The outer ring of a motor's laminated core closes the magnetic path behind twelve teeth and seats the core in its housing. It is a stack 80 mm long, built up as a unit and then pressed over the teeth along the axis.

- Teeth, of 0.5 mm M400-50A sheets, every 30°: ends flat at 74 mm from the axis, each with a dovetail 8 mm wide at the neck, 10 mm at the end and 3 mm high, made 0.015 mm oversize all round
- Housing: aluminium, bored to 166 mm on a land 10 mm long at each end of the stack and to 166.2 mm between them, put on hot; the lands must centre the ring when cold. Epoxy in the recess between them holds it when warm

The stack has to hold together by itself before pressing, and nothing may stand out beyond the round. The field alternates at 133 Hz. 2,000 cores a year.

The same 0.5 mm M400-50A serves at 133 Hz, which makes 160 sheets a core and 320,000 a year: a job for stamping.

The outside is 166.08 mm, so the cold housing's two lands grip and centre the ring by 0.08 mm, and the recess leaves 0.06 mm all round for the epoxy. Inside, twelve flats at 74 mm meet the teeth. The dovetail grooves are cut at nominal size, and the oversize tails supply the press fit.

The iron is nearly 9 mm deep beside a groove, 6.4 mm at the corners between the flats, and 6 mm behind a groove. Six round notches, 4 mm across, are cut into the rim. Weld seams run along them and join the stack, and they lie below the round, so they don't touch the housing's bore. Each notch stands behind a groove, where 4 mm of iron remains.

The model, in CadQuery:

```python
"""Yoke sheet."""

import math

import cadquery as cq

SHEET_T = 0.5
STATOR_D = 166
SHRINK = 0.08
TEETH = 12
SLOT_TO = 74
TOOTH_ANGLE = 360 / TEETH
DOVETAIL_NECK = 8
DOVETAIL_W = 10
DOVETAIL_H = 3
DOVETAIL_CORNER = 0.3
WELD_NOTCHES, WELD_NOTCH_D = 6, 4


def dovetail(grip=0):
    """On the end of the tooth that points along x; it is grip larger all round than its groove."""
    half = [(SLOT_TO - 1, DOVETAIL_NECK / 2 + grip), (SLOT_TO, DOVETAIL_NECK / 2 + grip), (SLOT_TO + DOVETAIL_H + grip, DOVETAIL_W / 2 + grip)]
    return (
        cq.Workplane("XY")
        .polyline([(x, -y) for x, y in half] + half[::-1])
        .close()
        .extrude(SHEET_T)
        .edges("|Z")
        .edges(">X")
        .fillet(DOVETAIL_CORNER + grip)
    )


groove = dovetail().val()
grooves = cq.Workplane("XY").polarArray(0, 0, 360, TEETH).eachpoint(lambda loc: groove.moved(loc))

corner_r = SLOT_TO / math.cos(math.radians(TOOTH_ANGLE / 2))
corner_angles = [math.radians((i + 0.5) * TOOTH_ANGLE) for i in range(TEETH)]
bore = (
    cq.Workplane("XY")
    .polyline([(corner_r * math.cos(a), corner_r * math.sin(a)) for a in corner_angles])
    .close()
    .extrude(SHEET_T)
)

notches = (
    cq.Workplane("XY")
    .polarArray(STATOR_D / 2, 0, 360, WELD_NOTCHES)
    .circle(WELD_NOTCH_D / 2)  # the weld seams lie in these
    .extrude(SHEET_T)
)

sheet = (
    cq.Workplane("XY")
    .circle((STATOR_D + SHRINK) / 2)
    .extrude(SHEET_T)
    .cut(bore)
    .cut(grooves)
    .cut(notches)
)

result = sheet
```
